Just below a robot's left elbow, the drive that twists the forearm needs a cover. Distances run down the forearm from the elbow axis.

- Carrier ring: 62 mm in diameter, from 56 to 64, with two radial M2.5 threads at 60, each 12° from the middle of the back.
- Twist drive: 56 mm in diameter, from 64 to 114.
- Forearm cover: starts at 106.3, about 94 × 93 mm there, and turns ±150° against this part.
- Elbow caps: 96 mm discs about the elbow axis, on both sides.
- A guard already covers the drive's front, up to 77 mm across, down to 82.5.
- The elbow folds forward by 120°.
- The forearm is fitted after this part.
- Load: its own weight and knocks, indoors.
- 50 a year.

Since the forearm goes on later, the cuff can be a closed ring that slides up from the wrist end, with no seam along it. I print it in PA12 powder, 2.5 mm thick, and paint it; at 50 a year a mould isn't worth its price.

Its lower edge is flat and lies at 105.7 mm, so the forearm cover can turn past it across a 0.6 mm gap. The outline carries on that of the forearm.

The upper edge is a wave. It lies 80 mm from the elbow axis in front, where the arm folds and the guard takes over, and rises to about 52 mm at the back. Beside the caps it lies 57 mm from the elbow axis, which leaves 57 - 48 = 9 mm to them. The 104 mm cylinder cut about that axis takes nothing off this wave; it would only keep a higher one 4 mm off the caps.

Both threads are at the back, so two 8 mm bosses reach in to the carrier ring there. Screw heads sit in 5 mm recesses on a 2.5 mm floor.

The model, in build123d:

```python
"""Left cuff. The elbow axis is x and z points up, so distances down the forearm are negative here; the front is -y."""

import functools
import math
from build123d import *

PLATE = 8
CLEAR = {2: 2.4, 2.5: 2.9, 3: 3.4, 4: 4.5, 5: 5.5, 6: 6.6}  # ISO 273, medium series
WRIST_RING_Z, WRIST_RING = -56, 62
WALL = 2.5
SEAM = 0.6
FAR = 400  # reach of cutters that pass right through
POST = 8
FLOOR = 2.5
ELBOW_CAP = (96, 56)
CUFF_SEAM_Z = -106
CUFF_SCREWS = (168, -168)
FOREARM_SKIN = [(-265, -30, 30, -31, 30, 2.1, 0), (-215, -37, 34, -35, 36, 2.2, 0), (-172, -43, 39, -40, 42, 2.2, 0), (-130, -49, 42, -42, 47, 2.2, 0), (-94, -52, 44, -44, 51, 2.2, 0),
                (-66, -50, 43, -42, 49, 2.2, 0), (-40, -45, 40, -38, 44, 2.2, 0)]
CUFF_RIM = [(0, -80), (28, -78), (50, -66), (80, -57), (115, -58), (150, -53), (180, -52)]


def section(z, x0, x1, y0, y1, fullness, taper):
    """A closed outline at height z: an ellipse at fullness 2, nearly square at 6."""
    points = []
    for k in range(28):
        s, c = math.sin(k * math.tau / 28), math.cos(k * math.tau / 28)
        r = (abs(s) ** fullness + abs(c) ** fullness) ** (-1 / fullness)
        points.append(((x0 + x1 + (x1 - x0) * r * s * (1 + taper * r * c)) / 2, (y0 + y1 + (y1 - y0) * r * c) / 2, z))
    return Wire([Edge.make_spline(points, periodic=True, parameters=list(range(29)))])


def even(rows, count):
    """Rows at even steps, on smooth curves through the given ones."""
    steps = [math.hypot(b[0] - a[0], max(abs(v - u) for u, v in zip(a[1:5], b[1:5]))) for a, b in zip(rows, rows[1:])]
    rates = [[(v - u) / h for u, v in zip(a, b)] for a, b, h in zip(rows, rows[1:], steps)]
    slopes = [rates[0], *([2 * p * q / (p + q) if p * q > 0 else 0 for p, q in zip(a, b)] for a, b in zip(rates, rates[1:])), rates[-1]]
    out = []
    for i in range(count):
        s, k = i * sum(steps) / (count - 1), 0
        while k < len(steps) - 1 and s > steps[k]:
            s, k = s - steps[k], k + 1
        t, h = s / steps[k], steps[k]
        out.append([(1 + 2 * t) * (1 - t) ** 2 * a + t * (1 - t) ** 2 * h * p + t * t * (3 - 2 * t) * b + t * t * (t - 1) * h * q for a, b, p, q in zip(rows[k], rows[k + 1], slopes[k], slopes[k + 1])])
    return out


def skin(rows, inset=0.0, shut=(False, False), run_out=0.5):
    """A smooth solid through the rows. With inset, the room inside it, which runs out through each end that isn't shut."""
    rows = even(rows, 24)
    rows = [rows[0], *([(u + 2 * v + w) / 4 for u, v, w in zip(*three)] for three in zip(rows, rows[1:], rows[2:])), rows[-1]]
    if inset:
        inner = []
        for k, row in enumerate(rows):
            a, b = rows[max(k - 1, 0)], rows[min(k + 1, len(rows) - 1)]
            slopes = [(b[i] - a[i]) / (b[0] - a[0]) * (-1 if i % 2 else 1) for i in range(1, 5)]
            mean = sum(slopes) / 4
            rise = inset * mean / math.hypot(1, mean)
            sides = [row[i] + (inset * math.hypot(1, s) - s * rise) * (1 if i % 2 else -1) for i, s in zip(range(1, 5), slopes)]
            inner.append([row[0] + rise, *sides, *row[5:]])
        for k, way in ((0, -1), (-1, 1)):
            z = rows[k][0] + way * (-inset if shut[k] else run_out)
            end, near = inner[k], inner[k - way]
            inner[k] = [z, *end[1:]] if shut[k] and abs(z - end[0]) < 1 else [u + (v - u) * (z - end[0]) / (near[0] - end[0]) for u, v in zip(end, near)]
        rows = inner
    return Solid.make_loft([section(*row) for row in rows])


def beyond(rim, way, shift=0.0, inner=12):
    """All that lies above (way 1) or below (way -1) a wavy edge round the z axis. An edge given from 0 to 180 degrees is symmetric."""
    if rim[0][0] == 0:
        rim = [(-a, z) for a, z in reversed(rim[1:-1])] + rim
    rim = [(a + turn, z) for turn in (-360, 0, 360, 720) for a, z in rim]
    rates = [(b[1] - a[1]) / (b[0] - a[0]) for a, b in zip(rim, rim[1:])]
    slopes = [0, *(2 * p * q / (p + q) if p * q > 0 else 0 for p, q in zip(rates, rates[1:])), 0]
    heights = []
    for angle in range(180, 540, 6):
        k = max(i for i, (a, _) in enumerate(rim) if a <= angle)
        h = rim[k + 1][0] - rim[k][0]
        t = (angle - rim[k][0]) / h
        heights.append((angle - 89, shift + rim[k][1] + (rim[k + 1][1] - rim[k][1]) * t * t * (3 - 2 * t) + h * t * (1 - t) * ((1 - t) * slopes[k] - t * slopes[k + 1])))
    edges = [Edge.make_spline([(*polar(r, a - 1), z) for a, z in heights], periodic=True, parameters=list(range(61))) for r in (inner, FAR / 2)]
    return Solid.extrude(Face.make_surface_from_curves(*edges), Vector(0, 0, way * FAR))


def across(axis, at):
    """The plane square to an axis: on x it is drawn in (y, z), on y in (x, z), on z in (x, y)."""
    return {"x": Plane.YZ.offset(at), "y": Plane.XZ.offset(-at), "z": Plane.XY.offset(at)}[axis]


def rod(axis, start, end, d, u=0.0, v=0.0):
    """A cylinder along an axis from start to end, at (u, v) across it."""
    way = Vector(*((end - start) * (a == axis) for a in "xyz"))
    return Solid.make_cylinder(d / 2, way.length, Plane(across(axis, start).from_local_coords((u, v)), z_dir=way))


def block(x0, x1, y0, y1, z0, z1):
    return Solid.make_box(abs(x1 - x0), abs(y1 - y0), abs(z1 - z0), Plane((min(x0, x1), min(y0, y1), min(z0, z1))))


def polar(radius, angle):
    return radius * math.cos(math.radians(angle)), radius * math.sin(math.radians(angle))


def cut(*tools):
    add(list(tools), mode=Mode.SUBTRACT)


def keep(tool):
    add(tool, mode=Mode.INTERSECT)


def radial(angles, z, start, d, length=FAR / 4):
    """Cylinders that point outward from radius start, at so many degrees from the front."""
    return [Rot(0, 0, a) * rod("y", -start, -start - length, d, 0, z) for a in angles]


def radial_wells(angles, z, start):
    return radial(angles, z, start - 1, CLEAR[2.5]) + radial(angles, z, start + FLOOR, 5)


@functools.cache
def make_left_cuff():
    z = WRIST_RING_Z - PLATE / 2
    with BuildPart() as part:
        add(skin(FOREARM_SKIN))
        keep(block(-FAR, FAR, -FAR, FAR, CUFF_SEAM_Z + SEAM / 2, 0))
        cut(skin(FOREARM_SKIN, WALL).cut(*radial(CUFF_SCREWS, z, WRIST_RING / 2, POST)))
        cut(beyond(CUFF_RIM, 1))
        cut(rod("x", -FAR, FAR, ELBOW_CAP[0] + 8), *radial_wells(CUFF_SCREWS, z, WRIST_RING / 2))
    return part.part


result = make_left_cuff()
```
